In a 480 V panelboard chassis, this part holds the lower ends of three phase bars and ties two earthed rails together. Sizes are in mm from the middle of the breaker rows' lower end, in the plane of the rail faces; y is up, z forward.

- Bars: 25 wide at x 0 and ±54, faces at z -9, lower ends at y -52, each with a 10-32 thread at y -12.5. Up to 3 kg of bus, shared with an upper holder.
- Lugs on the bars: 25 wide, y -23 to -58, up to z 29. Wires come from below.
- Between phases: 25.4 through air, 50.8 over surfaces.
- A tray behind has dividers 1.9 thick at x ±21.7, up to z 7, and screws at x ±96, y -36.
- Front brackets: feet 19 wide at z 12, screwed to the rails at x ±132.6, y -19, earthed through metal. They must not turn.
- Breaker covers end at y -1.1; close the row there.
- A neutral strap crosses below y -97.5.
- 20,000 a year.

One moulding in flame-retardant PC insulates the bar ends and bridges the rails. Everything draws forward or back, so the mould needs no slides.

- **Bar fixing.** Three bosses reach from the bar faces to z 21. Their 8.3 mm bores take steel spacers 30 mm long, so the screws clamp steel and the plastic cannot creep under them.
- **Lug windows.** At 28 x 38 mm they leave 1.5 mm round each lug.
- **Surface path behind.** Only 26 mm of floor lies between two windows. A tunnel 14 mm deep over each divider adds 2 x 14, which makes over 53 mm against the 50.8 asked.
- **Fins.** Four fins rise to z 72 and run on 36 mm below the lugs, beside the wires. With 1° of draft they thin from 3.6 to 1.2 mm.
- **Bracket cups.** A rim 19.8 mm wide inside keeps each 19 mm foot from turning. A bore takes the spacer that earths it.
- **End wall.** It stands 0.9 mm from the breaker covers, and this gap breaks the surface path.

The part in CadQuery (millimetres):

```python
"""Mains base. Holds the lower ends of the bars, with the main lugs."""

import math
import cadquery as cq

TAPPING_PILOT = 3.5
SIDES = (-1, 1)
MOUNT_WIDTH = 265.2
RAIL_DEPTH = 24
RAIL_X = MOUNT_WIDTH / 2
WALL, FLOOR, RIB = 2.5, 3, 1.9
ROOT_RADIUS, INSIDE_RADIUS = 0.6, 1
DRAFT, DEEP_DRAFT = 0.6, 1
SEAM = 0.2
AIR_GAP = 1.5  # breaks a creepage path; UL 67 counts gaps up to 0.33 as closed
SKIRT_IN = 120.8
SKIRT_OUT = 123
BUS_PITCH = 54
BUS_XS = [-BUS_PITCH, 0, BUS_PITCH]
BUS_WIDTH = 25
BUS_FACE = 15
BUS_SINK = RAIL_DEPTH - BUS_FACE
BUS_SCREW_OFFSET = 12.5  # beyond the last row
LUG_OFFSET = 30.5  # beyond the last row
DIVIDER_X = 21.7
PAN_SCREW_X = 96
PAN_SCREW_OFFSET = 36
BASE_LENGTH = 95
HOLDER_GAP = 2  # beyond the last row, so that no creepage path crosses over from a phase cover
END_WALL = [(73.5, 37.5), (85.5, 27), (112, 27), (SKIRT_IN - 2, 22), (SKIRT_OUT, 22)]  # x, height
END_WALL_T = SKIRT_OUT - SKIRT_IN
WING_OUT, WING_LENGTH, BAYS_OUT, FLOOR_CORNER = 105, 45, 83, 3
BUS_BOSS_D, BUS_BOSS_HEIGHT, TIE_RIB_HEIGHT = 12.4, 21, 12
PAN_BOSS_D, PAN_BOSS_HEIGHT = 8.8, 15
LEDGE_RIB_OFFSET = 15
SIDE_RIB_X, SIDE_RIB_LENGTH, SIDE_RIB_HEIGHT = 102, 27, 20
CUP_OUT, CUP_WIDTH, CUP_CORNER = 142.8, 22.6, 4
CUP_HEIGHT, CUP_SEAT, CUP_RIM = 15, 12, 1.4
SPACER_HOLE = 8.3
CUP_GUSSET_END = 131
OUTER_FIN_X, FIN_OFFSET = 80, 6
FIN_T, FIN_CORNER, FIN_WEB_HEIGHT = 3.6, 5, 27
BASE_FIN_HEIGHT = 72
TUNNEL_WIDTH, TUNNEL_DEPTH = 5, 14
LUG_WIDTH = 25
LUG_BODY = 20
TANG_LENGTH = 15
CORNER = 2.5
BRACKET_OFFSET = 19


def lean(height, draft=DRAFT):
    """How far a drafted face moves over that height."""
    return height * math.tan(math.radians(draft))


def outline(points):
    """A face through the points; a third number is the radius at that corner."""
    face = cq.Face.makeFromWires(cq.Wire.makePolygon([cq.Vector(*point[:2]) for point in points], close=True))
    for x, y, radius in (point for point in points if any(point[2:])):
        corner = min(face.Vertices(), key=lambda vertex: (vertex.Center() - cq.Vector(x, y)).Length)
        face = face.fillet2D(radius, [corner])
    return face


def wedge(x0, x1, y0, y1, root, tip, draft=DRAFT):
    """A drafted block that stands on a rectangle at the height root and ends at tip."""
    width, length, height = x1 - x0, y1 - y0, abs(tip - root)
    step = lean(height, draft)
    return (
        cq.Workplane()
        .wedge(width, height, length, step, step, width - step, length - step)
        .rotate((0, 0, 0), (1, 0, 0), 90 if tip > root else -90)
        .translate(((x0 + x1) / 2, (y0 + y1) / 2, (root + tip) / 2))
    )


def fin(x0, x1, y0, y1, root, tip):
    """A tall barrier along Y, with its front corners rounded."""
    return wedge(x0, x1, y0, y1, root, tip, DEEP_DRAFT).faces(">Z").edges("|X").fillet(FIN_CORNER)


def pocket(x0, x1, y0, y1, mouth, floor, corner=INSIDE_RADIUS):
    """The core of a drafted pocket with rounded corners."""
    return (
        wedge(x0, x1, y0, y1, mouth, floor)
        .edges().filter(is_upright).fillet(corner)
        .edges().filter(at_height(floor)).fillet(ROOT_RADIUS)
    )


def is_upright(edge):
    return abs(edge.tangentAt(0.5).z) > 0.99


def at_height(z):
    return lambda edge: abs(edge.positionAt(0.5).z - z) < 0.001


def inside_corners(part, chosen):
    """Those of the chosen edges at which two faces meet in a sharp inside corner."""
    solid = part.val()
    corners = []
    for edge in filter(chosen, solid.Edges()):
        faces = edge.ancestors(solid, "Face").Faces()
        middle = edge.positionAt(0.5)
        first, second = faces[0].normalAt(middle), faces[-1].normalAt(middle)
        # Off an inside corner, a step out of one face and into the other stays in the material.
        if first.dot(second) < 0.7 and solid.isInside(middle + (first - second) * 0.01):
            corners.append(edge)
    return part.newObject(corners)


def cones(places, root_radius, tip_radius, root, tip):
    """Upright cones between the heights root and tip."""
    radii = (root_radius, tip_radius) if tip > root else (tip_radius, root_radius)
    cone = cq.Solid.makeCone(*radii, abs(tip - root), cq.Vector(0, 0, min(root, tip)))
    return cq.Workplane().pushPoints(places).eachpoint(cone)


def boss(places, diameter, root, tip):
    """Drafted bosses that stand at the height root and end at tip."""
    return cones(places, diameter / 2, diameter / 2 - lean(abs(tip - root)), root, tip)


def cored_holes(places, diameter, floor, mouth):
    """Moulded holes, which widen from the diameter at their floor."""
    return cones(places, diameter / 2, diameter / 2 + lean(abs(mouth - floor)), floor, mouth)


BUS_BOSSES = [(x, -BUS_SCREW_OFFSET) for x in BUS_XS]
PAN_BOSSES = [(s * PAN_SCREW_X, -PAN_SCREW_OFFSET) for s in SIDES]
HOLDER_EDGE, CUP_TOP, CUP_BOTTOM = -HOLDER_GAP, CUP_WIDTH / 2 - BRACKET_OFFSET, -CUP_WIDTH / 2 - BRACKET_OFFSET


def pedestal_hollow():
    """The room behind the seat of a bracket."""
    return pocket(SKIRT_OUT, CUP_OUT - RIB, CUP_BOTTOM + RIB, CUP_TOP - RIB, 0, CUP_SEAT - RIB, CUP_CORNER - RIB)


def end_wall_half():
    """The stepped wall that closes the breaker rows turns along the right rail and runs into the pedestal of a bracket."""
    wall_in, height = HOLDER_EDGE - END_WALL_T, END_WALL[0][1]
    plan = outline([(-WALL, wall_in), (SKIRT_IN, wall_in, INSIDE_RADIUS), (SKIRT_IN, CUP_BOTTOM), (CUP_OUT, CUP_BOTTOM, CUP_CORNER),
                    (CUP_OUT, CUP_TOP, CUP_CORNER), (SKIRT_OUT, CUP_TOP, INSIDE_RADIUS), (SKIRT_OUT, HOLDER_EDGE, END_WALL_T), (-WALL, HOLDER_EDGE)])
    foot = cq.Solid.extrudeLinear(plan, cq.Vector(0, 0, FLOOR))
    upper = cq.Solid.extrudeLinear(plan.moved(cq.Location((0, 0, FLOOR))), cq.Vector(0, 0, height), DRAFT)
    profile = (
        cq.Workplane("XZ")
        .polyline([(0, 0), (0, height), *END_WALL, (CUP_GUSSET_END, CUP_HEIGHT), (CUP_OUT, CUP_HEIGHT), (CUP_OUT, 0)])
        .close()
        .extrude(WING_LENGTH)
    )
    wall = cq.Workplane(obj=foot).union(cq.Workplane(obj=upper)).intersect(profile)
    # A rim on three sides keeps the bracket's foot from turning.
    rim = CUP_RIM - lean(height - CUP_SEAT)
    wall = wall.cut(pocket(WING_OUT, CUP_OUT - rim, CUP_BOTTOM + rim, CUP_TOP - rim, height, CUP_SEAT, CORNER))
    # The pedestal is hollow behind, and a boss in it holds the bracket's spacer
    wall = wall.cut(pedestal_hollow())
    wall = wall.union(boss([(RAIL_X, -BRACKET_OFFSET)], SPACER_HOLE + 2 * RIB, CUP_SEAT - RIB, 0))
    wall = inside_corners(wall, at_height(CUP_SEAT - RIB)).fillet(ROOT_RADIUS)
    return wall.cut(cored_holes([(RAIL_X, -BRACKET_OFFSET)], SPACER_HOLE, 0, CUP_SEAT))


def tunnels(length):
    """The rooms for the dividers of the back insulator."""
    right = pocket(DIVIDER_X - TUNNEL_WIDTH / 2, DIVIDER_X + TUNNEL_WIDTH / 2, -length - WALL, WALL, 0, TUNNEL_DEPTH)
    return right.union(right.mirror("YZ"))


length = BASE_LENGTH
fin_height = BASE_FIN_HEIGHT

in_wall, ridge = HOLDER_EDGE - END_WALL_T / 2, TUNNEL_WIDTH / 2 + RIB
floor_plan = outline([(0, HOLDER_EDGE), (SKIRT_IN, HOLDER_EDGE), (SKIRT_IN, CUP_BOTTOM), (WING_OUT, CUP_BOTTOM, FLOOR_CORNER),
                      (WING_OUT, -WING_LENGTH, FLOOR_CORNER), (BAYS_OUT, -WING_LENGTH, FLOOR_CORNER), (BAYS_OUT, -length), (0, -length)])
holder = cq.Workplane(obj=cq.Solid.extrudeLinear(floor_plan, cq.Vector(0, 0, FLOOR))).union(end_wall_half())
for x in (DIVIDER_X + (TUNNEL_WIDTH + FIN_T) / 2, OUTER_FIN_X):
    holder = holder.union(fin(x - FIN_T / 2, x + FIN_T / 2, INSIDE_RADIUS - length, -FIN_OFFSET, FLOOR, fin_height))
    holder = holder.union(wedge(x - FIN_T / 2, x + FIN_T / 2, -2 * FIN_OFFSET, in_wall, FLOOR, FIN_WEB_HEIGHT, DEEP_DRAFT))
holder = (
    holder
    .union(wedge(DIVIDER_X - ridge, DIVIDER_X + ridge, INSIDE_RADIUS - length, in_wall, FLOOR, TUNNEL_DEPTH + RIB, DEEP_DRAFT))
    .union(wedge(SIDE_RIB_X - RIB / 2, SIDE_RIB_X + RIB / 2, -SIDE_RIB_LENGTH, in_wall, FLOOR, SIDE_RIB_HEIGHT))
    .union(wedge(OUTER_FIN_X, SIDE_RIB_X, -LEDGE_RIB_OFFSET - RIB / 2, RIB / 2 - LEDGE_RIB_OFFSET, FLOOR, TIE_RIB_HEIGHT))
)
holder = holder.union(holder.mirror("YZ"))
# Three bosses, which a rib ties together, hold the spacers that the bars are drawn against; two more take the screws of the back insulator.
holder = (
    holder
    .union(wedge(-OUTER_FIN_X, OUTER_FIN_X, -BUS_SCREW_OFFSET - RIB / 2, RIB / 2 - BUS_SCREW_OFFSET, FLOOR, TIE_RIB_HEIGHT))
    .union(boss(BUS_BOSSES, BUS_BOSS_D, FLOOR, BUS_BOSS_HEIGHT))
    .union(boss(BUS_BOSSES, BUS_BOSS_D, 0, -BUS_SINK))
    .union(boss(PAN_BOSSES, PAN_BOSS_D, FLOOR, PAN_BOSS_HEIGHT))
)
holder = inside_corners(holder, is_upright).fillet(INSIDE_RADIUS).clean()
holder = inside_corners(
    holder, lambda edge: edge.positionAt(0.5).z < FLOOR + SEAM or edge.Length() > BUS_WIDTH
).fillet(ROOT_RADIUS)
holder = (
    holder
    .cut(cored_holes(BUS_BOSSES, SPACER_HOLE, 0, BUS_BOSS_HEIGHT))
    .cut(cored_holes(BUS_BOSSES, SPACER_HOLE, 0, -BUS_SINK))
    .cut(cored_holes(PAN_BOSSES, TAPPING_PILOT, PAN_BOSS_HEIGHT, 0))
)
# Tunnels in the ridges beside the inner fins give over 50.8 of creepage between the lugs (UL 67)
holder = holder.cut(tunnels(length))
# Windows for the lugs, over the ends of the bars
window_length = TANG_LENGTH + LUG_BODY + 2 * AIR_GAP
windows = (
    cq.Workplane()
    .pushPoints([(x, TANG_LENGTH / 2 + AIR_GAP - LUG_OFFSET - window_length / 2) for x in BUS_XS])
    .rect(LUG_WIDTH + 2 * AIR_GAP, window_length)
    .extrude(FLOOR)
    .edges("|Z")
    .fillet(AIR_GAP)
)
holder = holder.cut(windows)

result = holder
```
